This piece carries a robot's camera and the servo that tilts it, 70 degrees down to 80 up; 5,000 a year. Datum: tilt axis; x forward, y left, z up.

- Camera board: 32 x 32 x 1.6 mm, back at x 16, centre at z 11.5. Locating holes of 2 mm at (y -10.2, z 5) and (y 10.2, z 18). Side notches 0.45 mm deep, 16 mm long. It must come off without tools.
- Servo, fitted from behind: case x ±5.9, z -5.9 to 16.3, ending at y 12.8. Its lugs' left faces are at y -3.2, with 2.2 mm holes at x 0, z 19.1 and -8.7. Stall torque 0.18 N m.
- Left pivot: a fixed 4 mm pin, y 15.4 to 17.8, on an arm 2 mm thick reaching 4.8 mm round the axis. The right arm's inner face is at y -15.
- The fixed clamp below has its top at z -14, from x -6.5 rearward. The servo that it grips stands higher, up to z -7, from x -14.6 rearward and y ±5.9.

A plate between camera and servo can carry both. It is 1.8 mm thick at x 6, which clears the arm by 1.2 mm, and two lips across its front stiffen it. ABS suits the snap clips.

The board lies on four rests. Two end in 1.92 mm pegs that locate it. A clip at each side notch hooks over its front. Snapping on bends a clip by about 0.57 mm; at 1.57 mm thick and 10 mm long that is 1.3 % strain. The hooks are raked, so each stays 0.17 mm aside and keeps pressing the board home.

Two posts behind the plate take the servo's lugs, with 1.6 mm pilots. Stall torque over 27.8 mm gives 6.5 N at each, along the post, where it is stiffest.

An ear about 1.6 mm thick at its 4.25 mm hole runs on the pin. The tongue below narrows to 25 mm and swings between the arms.

The mould parts at the plate's front. Blades through the plate form the hooks, and side cores form the holes in ear and posts.

CAD program (CadQuery, mm):

```python
"""Tilt cradle."""

import math
import cadquery as cq

DRAFT = 0.6  # of the mouldings, degrees
SLOPE = math.tan(math.radians(DRAFT))
SHUT_OFF = 3  # edges along which a mould's core shuts on its cavity, degrees
SHUT_SLOPE = math.tan(math.radians(SHUT_OFF))
PITCH = 2.54  # default step of grid()
PILOT_D = 1.6  # for 2 mm tapping screws
LEAD_IN = 0.4


def grid(columns, rows, step_x=PITCH, step_y=PITCH):
    """Centred places, column by column."""
    return [((i - (columns - 1) / 2) * step_x, (j - (rows - 1) / 2) * step_y) for i in range(columns) for j in range(rows)]


DECK_D, PCB_T = 110, 1.6
SERVO_L = 22.2
SERVO_W = 11.8
LUG_Z = 16
LUG_PITCH = 27.8
SERVO_MID = (SERVO_W - SERVO_L) / 2
LUG_HOLES = [SERVO_MID - LUG_PITCH / 2, SERVO_MID + LUG_PITCH / 2]
PIVOT_D, PIVOT_PLAY = 4, 0.25
TILT_SERVO_Y = 12.8
PLATE_X, PLATE_T, PLATE_W, PLATE_TOP, PLATE_R = 6, 1.8, 35, 29, 7
TONGUE_W, TONGUE_Z, SHOULDER_Z = 25, -12, -5
LIP_W, LIP_H, LIP_T, LIP_ZS = 18, 3.4, 1.5, (-2.5, 26.8)
CLIP_W, CLIP_T, CLIP_END, HOOK, WINDOW_W = 15, 1.55, 19.4, 0.6, 2.6
CLIP_ROOT_W = 15.8  # at the plate's back; a clip narrows from there, and is CLIP_W wide halfway out
POST_T, POST_H, POST_REAR = 5.7, 4.8, -2.8
EAR_Y, EAR_R = 15.7, 4.5
LENS_Z, CAMERA_X = 11.5, 16
HOOK_X, HOOK_RAKE = CAMERA_X + PCB_T - 0.1, 0.3  # drawn free: the board holds each clip 0.17 aside, and the rake presses it home
CAMERA_RESTS = grid(2, 2, 20.4, CLIP_W - 2)  # behind the camera board
CAMERA_PEGS, CAMERA_RIBS = CAMERA_RESTS[::3], CAMERA_RESTS[1:3]
PEG_POST_D, PEG_HOLE, PEG_PLAY = 3.2, 2, 0.08  # two pegs locate the board
CAMERA_W, CAMERA_NOTCH = 32, 0.45  # the notches take the clips
CLIP_Y = CAMERA_W / 2 - CAMERA_NOTCH + 0.05


def across(y):
    """A workplane at that y, with x and z as its axes; its normal is -y."""
    return cq.Workplane("XZ", origin=(0, y, 0))


def clip_edges():
    """What lies between the clips' upper and lower edges, which lean in by the shut-off angle."""
    root = CLIP_ROOT_W / 2
    end = root - CLIP_END * SHUT_SLOPE
    points = [(PLATE_X, LENS_Z - root), (PLATE_X + CLIP_END, LENS_Z - end),
              (PLATE_X + CLIP_END, LENS_Z + end), (PLATE_X, LENS_Z + root)]
    return across(DECK_D / 2).polyline(points).close().extrude(DECK_D)


def clip_window(side):
    """The opening in the cradle's plate under a hook, up to the hook's face; its ends are flush with the clip's edges."""
    tip = HOOK_X + HOOK_RAKE
    points = [(PLATE_X, CLIP_Y + (HOOK_X - PLATE_X) * SLOPE), (HOOK_X, CLIP_Y), (tip, CLIP_Y - HOOK - 0.05),
              (tip, CLIP_Y - WINDOW_W + (tip - PLATE_X) * SHUT_SLOPE), (PLATE_X, CLIP_Y - WINDOW_W)]
    return (
        cq.Workplane("XY", origin=(0, 0, LENS_Z - CLIP_W))
        .polyline([(x, side * y) for x, y in points]).close()
        .extrude(2 * CLIP_W)
        .intersect(clip_edges())
    )


front, ramp_x = PLATE_X + PLATE_T, HOOK_X + HOOK_RAKE + 0.2
post_y = TILT_SERVO_Y - LUG_Z

cradle = (
    cq.Workplane("YZ", origin=(PLATE_X, 0, 0))
    .moveTo(0, (PLATE_TOP + SHOULDER_Z) / 2).rect(PLATE_W, PLATE_TOP - SHOULDER_Z).extrude(PLATE_T)
    .moveTo(0, (SHOULDER_Z + TONGUE_Z) / 2).rect(TONGUE_W, SHOULDER_Z - TONGUE_Z).extrude(PLATE_T)
    .edges("|X and >Z").fillet(PLATE_R)
    .edges("|X and <Z").fillet(4)
)

lips = (
    cq.Workplane("YZ", origin=(front, 0, 0))
    .pushPoints([(0, z) for z in LIP_ZS])
    .rect(LIP_W, LIP_T)
    .extrude(LIP_H, taper=DRAFT)
)
cradle = cradle.union(lips)

# two ribs and two posts behind the camera board
ribs = (
    cq.Workplane("YZ", origin=(front, 0, 0))
    .pushPoints([(y, LENS_Z + z) for y, z in CAMERA_RIBS])
    .rect(3, 1.5)
    .extrude(CAMERA_X - front, taper=DRAFT)
)
peg_posts = (
    cq.Workplane("YZ", origin=(front, 0, 0))
    .pushPoints([(y, LENS_Z + z) for y, z in CAMERA_PEGS])
    .circle(PEG_POST_D / 2)
    .extrude(CAMERA_X - front, taper=DRAFT)
)
pegs = (
    cq.Workplane("YZ", origin=(CAMERA_X, 0, 0))
    .pushPoints([(y, LENS_Z + z) for y, z in CAMERA_PEGS])
    .circle((PEG_HOLE - PEG_PLAY) / 2)
    .extrude(PCB_T + LEAD_IN)
)
cradle = cradle.union(ribs).union(peg_posts).union(pegs)
cradle = cradle.faces(">X").edges().chamfer(LEAD_IN)

clips = (
    cq.Workplane("YZ", origin=(front, 0, 0))
    .pushPoints([(y, LENS_Z) for y, _ in grid(2, 1, 2 * CLIP_Y + CLIP_T - HOOK)])
    .rect(CLIP_T + HOOK + 0.24, CLIP_ROOT_W)
    .extrude(CLIP_END - front, taper=DRAFT)
    .intersect(clip_edges())
)
cradle = cradle.union(clips)
for side in (1, -1):
    cradle = cradle.cut(clip_window(side))

# the hooks' lead-in
ramps = (
    cq.Workplane("XY", origin=(0, 0, LENS_Z - CLIP_W))
    .polyline([(ramp_x, CLIP_Y - HOOK - 0.1), (ramp_x, HOOK + 0.1 - CLIP_Y), (CLIP_END, -CLIP_Y - 0.3), (CLIP_END, CLIP_Y + 0.3)])
    .close()
    .extrude(2 * CLIP_W)
)
cradle = cradle.cut(ramps)

# posts for the servo's lugs
posts = (
    cq.Workplane("ZY", origin=(PLATE_X, 0, 0))
    .pushPoints([(-z, post_y + POST_T / 2 - 0.06) for z in LUG_HOLES])
    .rect(POST_H, POST_T)
    .extrude(PLATE_X - POST_REAR, taper=DRAFT)
)
cradle = cradle.union(posts)
cradle = cradle.faces("<X").edges().chamfer(LEAD_IN)

gusset_z = POST_H / 2 - LUG_HOLES[0] - 0.3
gusset = (
    across(post_y + 1.3 + 1)
    .polyline([(-1.5, gusset_z), (PLATE_X, gusset_z), (PLATE_X, PLATE_TOP - 1.5)]).close()
    .extrude(2)
)
gusset_flanks = (
    cq.Workplane("ZY", origin=(PLATE_X, 0, 0))
    .moveTo(gusset_z, post_y + 1.3)
    .rect(20, 1.5)
    .extrude(10, taper=DRAFT)
)
cradle = cradle.union(gusset_flanks.intersect(gusset))

# ear for the left pivot pin
rise = (EAR_R * math.cos(math.radians(135)), EAR_R * math.sin(math.radians(135)))
ear = (
    across(PLATE_W / 2)
    .moveTo(0, -EAR_R)
    .lineTo(PLATE_X, SHOULDER_Z)
    .lineTo(PLATE_X, rise[1] + PLATE_X - rise[0])
    .lineTo(*rise)
    .threePointArc((-EAR_R, 0), (0, -EAR_R))
    .close()
    .extrude(PLATE_W / 2 - EAR_Y)
)
ear_flanks = (
    cq.Workplane("ZY", origin=(PLATE_X, 0, 0))
    .moveTo(0, (EAR_Y + PLATE_W / 2) / 2 + 0.01)
    .rect(40, PLATE_W / 2 - EAR_Y - 0.06)
    .extrude(12, taper=DRAFT)
)
cradle = cradle.union(ear_flanks.intersect(ear))

pivot_hole = across(PLATE_W / 2).circle((PIVOT_D + PIVOT_PLAY) / 2).extrude(3)
pilot_holes = (
    across(post_y + POST_T + 1)
    .pushPoints([(0, -z) for z in LUG_HOLES])
    .circle(PILOT_D / 2)
    .extrude(2 * (POST_T + 1))
)
cradle = cradle.cut(pivot_hole).cut(pilot_holes)

result = cradle
```
